Needed: one cover a year for the back of an indoor robot hand, removable for access to the wiring. Positions are (x, z), x toward the thumb and z up from the table. The cover's inner face lies at y = 18, with y pointing out of the back.

- The palm's edge to follow: its foot at z = 39 from x = -44 to 51, a straight thumb side, and a left side that flares outward by 17°.
- Four M3 standoffs end at the inner face, at (-38, 80), (-28, 47), (39.3, 79) and (30, 49). The screw at (30, 49) also holds a cable clip on the cover's outer face, which takes a pull on the three cables that run to the table.
- Sixteen servo plugs stand in a row from x = -22.9 to 24.9, z = 76 to 85. Their leads come from above or across the cover's outer face, except one that comes up inside the hand and leaves through the bay at (-15.5, 74.5), below the plugs. A supply plug reaches y = 25.4 and fills x = 9.7 to 25.3, z = 58.4 to 66.6. A 4 mm cable leaves at (1, 62.5).
- The cover must come off without unthreading a cable.
- It must pass the finger seats, whose 5.6 mm screw heads reach y = 19.4. The nearest stand at (-54.3, 77.4), (-22, 99.5) and (28, 100.5).
- It carries a snap-in rocker switch for a 19.2 × 12.9 mm opening at (-5, 49), and takes the push of a finger on it.

The cables settle the shape. A closed window would trap them, so the cover has a bay that is open at the top, from x = -24 to 26.5. The bay's floor steps: 57.5 mm high under the supply plug, 59.5 mm under the thin cable and 72 mm under the remaining servo plugs. The supply plug has 0.9 mm below it and 1.2 mm at its side.

Flat 3 mm birch plywood, laser-cut and painted, is enough for a part that carries a switch and lies under a cable clip, whose pull goes through the screw to its standoff. The switch opening sits in the lower part, between the two lower screws. This is the cover's weakest place against a push: the opening leaves 4.05 mm of wood above it and 3.55 mm below. Taken as a bar on those two screws, 58 mm apart, it is bent by a push of 20 N with 20 × 23 × 35 / 58 = 278 N·mm, which gives 24 N/mm² in the 7.6 × 3 mm that is left. Three-ply birch bears about 60 N/mm² along its outer grain, but only about 10 across it, so the cover must be cut with the outer grain along x.

The four screw holes are 3.4 mm for M3. The main part ends at z = 96, and a narrow strip on the thumb side goes on to 106. Above z = 70 the left edge steps in to x = -44.

The part in CadQuery (millimetres):

```python
"""Palm back."""

import math
import cadquery as cq

M3_CLEAR = 3.4
PALM_BACK = 18
PALM_BOTTOM = 39
PALM_TOP = 135
PALM_RIGHT = 51
PALM_LEFT, PALM_FLARE, LEFT_WALL_TOP = -44, 17, 70
PALM_STEPS = [(PALM_RIGHT, 106), (43, 111), (22, 122), (22, PALM_TOP), (-1, 133), (-1, 126), (-29, 116), (-29, 103), (-40, 98)]
BACK_T = 3


def left_edge(z, inset=0.0):
    """The palm's flared side, or a line so far inside it, at height z."""
    flare = math.radians(PALM_FLARE)
    return PALM_LEFT - (z - PALM_BOTTOM) * math.tan(flare) + inset / math.cos(flare), z


BACK_POSTS = [(-38, 80), (-28, 47), (39.3, 79), (30, 49)]
BACK_TOP, BACK_SIDES = 96, (-44, 41)
PLUG_BAY = [(26.5, 57.5), (8.5, 57.5), (8.5, 59.5), (-3, 59.5), (-3, 72), (-24, 72)]  # open at the top, so that no cable is threaded
SWITCH_AT = (-5, 49)
SWITCH_HOLE = (19.2, 12.9)

# Closes the back of the hand; the servo and supply plugs stand in its bay, and the thin cable leaves through it
left, right = BACK_SIDES
corners = [left_edge(PALM_BOTTOM), (PALM_RIGHT, PALM_BOTTOM), PALM_STEPS[0], (right, PALM_STEPS[0][1]), (right, BACK_TOP),
           (PLUG_BAY[0][0], BACK_TOP), *PLUG_BAY, (PLUG_BAY[-1][0], BACK_TOP),
           (left, BACK_TOP), (left, LEFT_WALL_TOP), left_edge(LEFT_WALL_TOP)]
# The upright edges at the bay's corners
bay_corners = cq.selectors.BoxSelector(
    (PLUG_BAY[-1][0] - 1, PALM_BACK + 1, PLUG_BAY[0][1] - 1),
    (PLUG_BAY[0][0] + 1, PALM_BACK + 2, PLUG_BAY[-1][1] + 1),
)

result = (
    cq.Workplane("XZ", origin=(0, PALM_BACK + BACK_T, 0))
    .polyline(corners).close()
    .extrude(BACK_T)
    .edges(cq.selectors.StringSyntaxSelector("|Y") - bay_corners).fillet(2)
    .edges(bay_corners).fillet(0.8)
    .pushPoints([SWITCH_AT]).rect(*SWITCH_HOLE)
    .pushPoints(BACK_POSTS).circle(M3_CLEAR / 2)
    .cutBlind(BACK_T)
)
```
